One finger turns this piece through 100° to lock a grater's suction foot, and 40 N is the most it should need. The datum is its seat on the rear wall, with the shaft's axis level. The wall has a 15 mm hole and thickens upward, from 3.4 mm just under the hole to 4.8 mm level with the axis; a round notch in the seat, 11.25 mm in radius and 2.75 mm deep, has end faces to stop the turn, each 2.8 mm outside the 100°. The shaft ends in a flat, 2 mm thick, 9.8 wide and 10 long, set at 45° to its offset, and asks for up to 0.84 N m. This piece must also keep the shaft from sliding out, yet come free when pressed from below inside the wall. A crank arm sweeps past 12 mm behind the seat. Yearly number: 200,000.

Lever, bearing sleeve, stop and catch can be one ABS moulding, pulled along the sleeve with a small slide for the catch.

The arm is 33 mm long. The finger pushes a fin near its tip, about 28 mm from the axis, so 0.84 N m takes 30 N before friction. The fin stands less than 8.5 mm high and stays clear of the crank.

The sleeve, 14.7 mm across, turns in the wall's hole and is cored out. A web across it has a tapered slot that takes the shaft's flat with a light press fit; the flat carries the torque.

A key 5.6 mm wide on the plate's inner face meets the notch's ends both ways, so the stops don't load the arm.

A springy finger in the sleeve, 12.5 mm long, has a 1.3 mm barb that snaps behind the wall. The barb's face stands 4.5 mm from the plate; its highest corner comes to 2.4 mm below the axis, where the wall is 4.35 mm thick, so 0.15 mm of play is left. It stays on the lower side through the whole swing, where it can be pressed.

The part in FreeCAD (millimetres):

```python
"""Suction lever. The plate's inner face is x = 0 and the snap finger is on top; wing and key stand FLAT_TURN short of opposite."""

import FreeCAD as App
import Part
from FreeCAD import Vector
from math import atan2, degrees, radians, sqrt, tan

DRAFT = 0.6
TAPER = tan(radians(DRAFT))
LEVER_L = 33
LEVER_R, LEVER_T, LEVER_W = 11, 2.4, 9  # hub and arm
NECK_R = 5  # between hub and arm
WING_H, WING_R, WING_T = 7, 4.5, 4.2
SLEEVE_R, SLEEVE_L, SLEEVE_WALL, SEATED_L = 7.3, 21, 1.4, 9.5
KEY_W, KEY_L = 5.6, 2.5  # stops the lever both ways
FINGER_X, FINGER_L, FINGER_W, FINGER_BARB, SLIT = 4.5, 12.5, 4.2, 1.3, 1.6  # keeps lever and shaft in
WIRE_D = 5
FLAT_T = 0.4 * WIRE_D
FLAT_W = 1.96 * WIRE_D
FLAT_TURN = 45

ORIGIN = Vector(0, 0, 0)
X_AXIS = Vector(1, 0, 0)


def cone(r0, r1, length):
    """A cone along X from x = 0, with its seam at the bottom."""
    return Part.makeCone(r0, r1, length).rotated(ORIGIN, Vector(0, 1, 0), 90)


def capped(sides, depth):
    """The solid within side faces, given in order around X, with flat ends at x = 0 and x = -depth."""
    faces = list(sides)
    for x in (0, -depth):
        rim = [e for s in sides for e in s.Edges if all(abs(v.X - x) < 1e-6 for v in e.Vertexes)]
        faces.append(Part.Face(Part.Wire(rim)))
    shell = Part.makeCompound(faces)
    shell.sewShape()
    return Part.makeSolid(shell)


side = Part.Face(Part.makePolygon([
    Vector(0, -LEVER_W, SLEEVE_R),
    Vector(0, -LEVER_W, LEVER_L - 0.3),
    Vector(-WING_H - 1.5, -LEVER_W, LEVER_L - 0.6),
    Vector(1 - WING_H, -LEVER_W, LEVER_L - 2 * WING_R),
    Vector(0, -LEVER_W, SLEEVE_R),
])).extrude(Vector(0, 2 * LEVER_W, 0))
outer_edges = [e for e in side.Edges if e.BoundBox.XMax < -1 and e.BoundBox.YLength > LEVER_W]
side = side.makeFillet(WING_R, outer_edges)

# The wing's flanks and round ends narrow away from the plate
lever_taper = tan(radians(3))
wing_z = LEVER_L - 0.2 - WING_T / 2
flank = Part.makeLine(
    Vector(0, WING_T / 2, -wing_z),
    Vector(-2 * WING_H, WING_T / 2 - 2 * WING_H * lever_taper, -wing_z),
)
up = Vector(0, 0, 2 * wing_z)
wing_sides = [
    flank.extrude(up),
    flank.translated(up).revolve(Vector(0, 0, wing_z), X_AXIS, 180),
]
wing_sides += [s.rotated(ORIGIN, X_AXIS, 180) for s in wing_sides]
wing = side.common(capped(wing_sides, 2 * WING_H))

# The neck's arcs touch the arm at neck_z and the hub at (hub_y, hub_z)
neck_z = sqrt((LEVER_R + NECK_R) ** 2 - (LEVER_W / 2 + NECK_R) ** 2)
hub_y = (LEVER_W / 2 + NECK_R) * LEVER_R / (LEVER_R + NECK_R)
hub_z = neck_z * LEVER_R / (LEVER_R + NECK_R)
neck_angle = degrees(atan2(neck_z, LEVER_W / 2 + NECK_R))
inset = LEVER_T * lever_taper
shrink = (LEVER_R - inset) / LEVER_R
arm_flank = Part.makeLine(
    Vector(0, LEVER_W / 2, neck_z),
    Vector(-LEVER_T, LEVER_W / 2 - inset, neck_z),
)
hub_flank = Part.makeLine(
    Vector(0, -hub_y, hub_z),
    Vector(-LEVER_T, -hub_y * shrink, hub_z * shrink),
)
up = Vector(0, 0, LEVER_L - LEVER_W / 2 - neck_z)
arm_side = arm_flank.extrude(up)
neck_side = arm_flank.revolve(Vector(0, LEVER_W / 2 + NECK_R, neck_z), X_AXIS, neck_angle)
plate = capped(
    [
        arm_side,
        neck_side,
        hub_flank.revolve(ORIGIN, X_AXIS, 180 + 2 * neck_angle),
        neck_side.mirror(ORIGIN, Vector(0, 1, 0)),
        arm_side.mirror(ORIGIN, Vector(0, 1, 0)),
        arm_flank.translated(up).revolve(Vector(0, 0, LEVER_L - LEVER_W / 2), X_AXIS, 180),
    ],
    LEVER_T,
)

key_inset = KEY_L * tan(radians(1))
key = Part.Face(Part.makePolygon([
    Vector(0, -KEY_W / 2, 0),
    Vector(KEY_L, -KEY_W / 2 + key_inset, 0),
    Vector(KEY_L, KEY_W / 2 - key_inset, 0),
    Vector(0, KEY_W / 2, 0),
    Vector(0, -KEY_W / 2, 0),
])).extrude(Vector(0, 0, LEVER_R + 1))
key = key.common(cone(LEVER_R, LEVER_R - key_inset, KEY_L))
wing = wing.fuse(plate).fuse(key)

lever = wing.rotated(ORIGIN, X_AXIS, 180 - FLAT_TURN)

# Cored sleeve; its finger catches behind the rear wall, and is pressed from below to free lever and shaft
lever = lever.fuse(cone(SLEEVE_R + 0.05, SLEEVE_R - 0.2, SLEEVE_L))
barb_r = SLEEVE_R + FINGER_BARB
barb = Part.Face(Part.makePolygon([
    Vector(FINGER_X, 0, 0),
    Vector(FINGER_X, 0, -barb_r),
    Vector(FINGER_X + 0.5, 0, -barb_r),
    Vector(FINGER_X + 4, 0, -(SLEEVE_R - 0.3)),
    Vector(FINGER_X + 4, 0, 0),
    Vector(FINGER_X, 0, 0),
])).revolve(ORIGIN, X_AXIS, 360)
barb = barb.common(Part.makeBox(2 * SLEEVE_L, FINGER_W, 2 * SLEEVE_R, Vector(-SLEEVE_L, -FINGER_W / 2, 0)))
slit = Part.makeBox(
    FINGER_L + SLIT, FINGER_W + 2 * SLIT, SLEEVE_R,
    Vector(FINGER_X - SLIT, -FINGER_W / 2 - SLIT, SLEEVE_R / 2),
).cut(
    Part.makeBox(FINGER_L, FINGER_W, SLEEVE_R, Vector(FINGER_X, -FINGER_W / 2, SLEEVE_R / 2))
)
sleeve_bore = cone(SLEEVE_R - SLEEVE_WALL - SLEEVE_L * TAPER, SLEEVE_R - SLEEVE_WALL, SLEEVE_L)
lever = lever.fuse(barb).cut(slit).cut(sleeve_bore)

# A web across the sleeve, with a tapered slot for the shaft's flat
web_r = SLEEVE_R - SLEEVE_WALL / 2
web_z = 1.5 * FLAT_T
web_y = sqrt(web_r**2 - web_z**2)  # ends within the sleeve's wall
web_end_z = web_z - SEATED_L * TAPER
web = Part.Face(Part.makePolygon([
    Vector(0, -web_y, -web_z),
    Vector(SEATED_L, -web_y, -web_end_z),
    Vector(SEATED_L, -web_y, web_end_z),
    Vector(0, -web_y, web_z),
    Vector(0, -web_y, -web_z),
])).extrude(Vector(0, 2 * web_y, 0))


def slot_outline(x, width, height):
    """A rectangle across X, centred on the axis."""
    y, z = width / 2, height / 2
    return Part.makePolygon([
        Vector(x, -y, -z),
        Vector(x, y, -z),
        Vector(x, y, z),
        Vector(x, -y, z),
        Vector(x, -y, -z),
    ])


widening = 2 * SEATED_L * TAPER
slot = Part.makeLoft(
    [
        slot_outline(0, FLAT_W - 0.1, FLAT_T - 0.1),
        slot_outline(SEATED_L, FLAT_W - 0.1 + widening, FLAT_T - 0.1 + widening),
    ],
    True,
    True,
)
lever = lever.fuse(web).cut(slot)

result = lever.removeSplitter()
Part.show(result)
```
